- One bracket design, used at both ends of a vehicle: it raises a laser scanner at the front and a charging block at the rear to the height of their windows.
- 600 a year.
- Datum: floor plate's top, below the middle of the unit; x across, y lengthwise.
- Units stand at z = 52. Both have two M4 threads in their underside at x = ±17. The scanner's foot is 50 × 50, the charging block's 50 wide and 44 deep.
- Floor plate: M5 threads at x = ±56.
- Room lengthwise: 57 mm, between a circuit breaker and the plate's edge.
- The charger pushes lengthwise with 50 N, 50 mm above the seat. The units weigh up to 0.35 kg.
- The units' screws are tightened from below before the bracket goes in.
- Dry indoor air.

The units need a level seat 52 mm up, open below for their screws. A hat bent from one 2 mm strip of S235 gives both: laser-cut, four bends, plated.

The top is 64 wide, a little more than either unit's foot. The strip is 44 deep, the full foot of the charging block, and fits the 57 mm of room. The scanner's foot stands 3 mm over at each side, which does no harm.

The charger's push runs along the vehicle, so the two legs stand edge-on to it. At the floor the moment is 50 N × 102 mm = 5,100 N mm. Two legs of 2 × 44 have a section modulus of 1,290 mm³, which gives about 4 MPa. Turned the other way, the legs would bend like leaves.

The feet reach 65 mm from the middle. That leaves the M5 heads at ±56 flat sheet to sit on, clear of the bends. The top has two 4.5 mm holes, the feet one 5.5 mm hole each.

CAD program (CadQuery, mm):

```python
"""Sensor bracket."""

import cadquery as cq


def pair(x, y):
    return [(x, y), (-x, y)]


CLEAR = {3: 3.4, 4: 4.5, 5: 5.5, 6: 6.6, 8: 9, 10: 11}
GROUND_CLEARANCE = 27
BEND_R = 2
FLOOR_T = 6
FLOOR_TOP = GROUND_CLEARANCE + FLOOR_T
HAT_W = 64
HAT_D = 44
HAT_TOP = 85
HAT_FOOT = 34
HAT_T = 2
HAT_SCREWS, SCANNER_SCREWS = pair(56, 0), pair(17, 0)

x, top = HAT_W / 2, HAT_TOP - FLOOR_TOP
inside, under = x - HAT_T, top - HAT_T
end = x - HAT_T / 2 + HAT_FOOT
r = max(BEND_R, HAT_T)
outer_r = r + HAT_T

# half of the bent sheet's section, mirrored to the full hat
bracket = (
    cq.Workplane("XZ")
    .moveTo(0, top)
    .lineTo(x - outer_r, top)
    .tangentArcPoint((x, top - outer_r), relative=False)
    .lineTo(x, HAT_T + r)
    .tangentArcPoint((x + r, HAT_T), relative=False)
    .lineTo(end, HAT_T)
    .lineTo(end, 0)
    .lineTo(inside + outer_r, 0)
    .tangentArcPoint((inside, outer_r), relative=False)
    .lineTo(inside, under - r)
    .tangentArcPoint((inside - r, under), relative=False)
    .lineTo(0, under)
    .close()
    .extrude(HAT_D / 2, both=True)
    .mirror("YZ", union=True)
)

bracket = (
    bracket.copyWorkplane(cq.Workplane("XY", origin=(0, 0, top)))
    .pushPoints(HAT_SCREWS)
    .hole(CLEAR[5])
    .pushPoints(SCANNER_SCREWS)
    .hole(CLEAR[4])
)

result = bracket
```
